Spare hose lies in a U inside a store on top of a robot's forearm and needs a cover against brick dust and spray. Two upright end walls stand on a flat deck. Each is 10 mm thick, 352 mm wide and 138 mm high, with 8 mm radii at the top corners. Over their outer faces they measure 410 mm. Datum is the near bottom corner of the rear wall's outer face.

Both walls have M5 threads in the middle of their top edges, at 30, 176 and 322 mm from the near side. A valve block stands 3 mm outside the near side. Its sockets reach into the store between 25 and 150 mm from the datum, 90 to 110 mm above the deck, and their hoses stay connected when the cover is lifted off. There is no load but its own weight and shaking. 300 a year.

One sheet bent twice covers the top and both long sides; the end walls close the rest. I use 2 mm 5052 aluminium, laser-cut, which bends well and stays stiff enough over 410 mm. It also fits the 3 mm beside the valve block with 1 mm to spare.

The inner bend radius is 8 mm, like the walls' corners, so the hood sits snugly on them. Its lower edges end 0.5 mm above the deck, so that it rests on the walls and doesn't rock.

The near side has an opening from 18 to 172 mm along and 120 mm high, which clears the sockets. It is open at the bottom, so the hood lifts straight off over connected hoses. Six 5.5 mm holes in the top match the walls' threads, and all screws are driven from above.

CAD program (CadQuery, mm):

```python
"""Store hood. The datum, the near bottom corner of the rear wall's outer face, lies at x -140, y -38, z 206; x runs along the store, y to its far side and z up."""

import cadquery as cq

CLEARANCE = {3: 3.4, 4: 4.5, 5: 5.5, 6: 6.6, 8: 9, 10: 11, 12: 13.5, 16: 17.5, 24: 26}

DECK_Z = 196
DECK_T = 10
DECK_TOP = DECK_Z + DECK_T
STORE_X, STORE_Y, STORE_H, STORE_END_T, STORE_SKIN, STORE_CORNER = (-140, 270), (-38, 314), 138, 10, 2, 8
STORE_WINDOW = (-122, 32, 120)
HOOD_SCREWS = STORE_Y[0] + 30, sum(STORE_Y) / 2, STORE_Y[1] - 30


def store_block(out=0, foot=0):
    """The store's section, grown by out, over the store's whole length."""
    (near, far), top = STORE_Y, STORE_H + out
    return (
        cq.Workplane("YZ", origin=(STORE_X[0], 0, DECK_TOP))
        .polyline([(near - out, foot), (far + out, foot), (far + out, top), (near - out, top)])
        .close()
        .extrude(STORE_X[1] - STORE_X[0])
        .edges("|X and >Z")
        .fillet(STORE_CORNER + out)
    )


HOOD_GAP = 0.5  # above the deck
HOOD_HOLES = [(x, y) for x in (STORE_X[0] + STORE_END_T / 2, STORE_X[1] - STORE_END_T / 2) for y in HOOD_SCREWS]


def make_store_hood():
    start, end, height = STORE_WINDOW
    window = (
        cq.Workplane("XZ", origin=((start + end) / 2, 0, DECK_TOP))
        .rect(end - start, 2 * height)
        .extrude(-2 * STORE_Y[0])
        .edges("|Y")
        .fillet(STORE_CORNER)
    )
    return (
        store_block(STORE_SKIN, HOOD_GAP)
        .cut(store_block())
        .cut(window)
        .faces(">Z")
        .workplane(origin=(0, 0, 0))
        .pushPoints(HOOD_HOLES)
        .hole(CLEARANCE[5], STORE_SKIN + 0.5)
    )


result = make_store_hood()
```
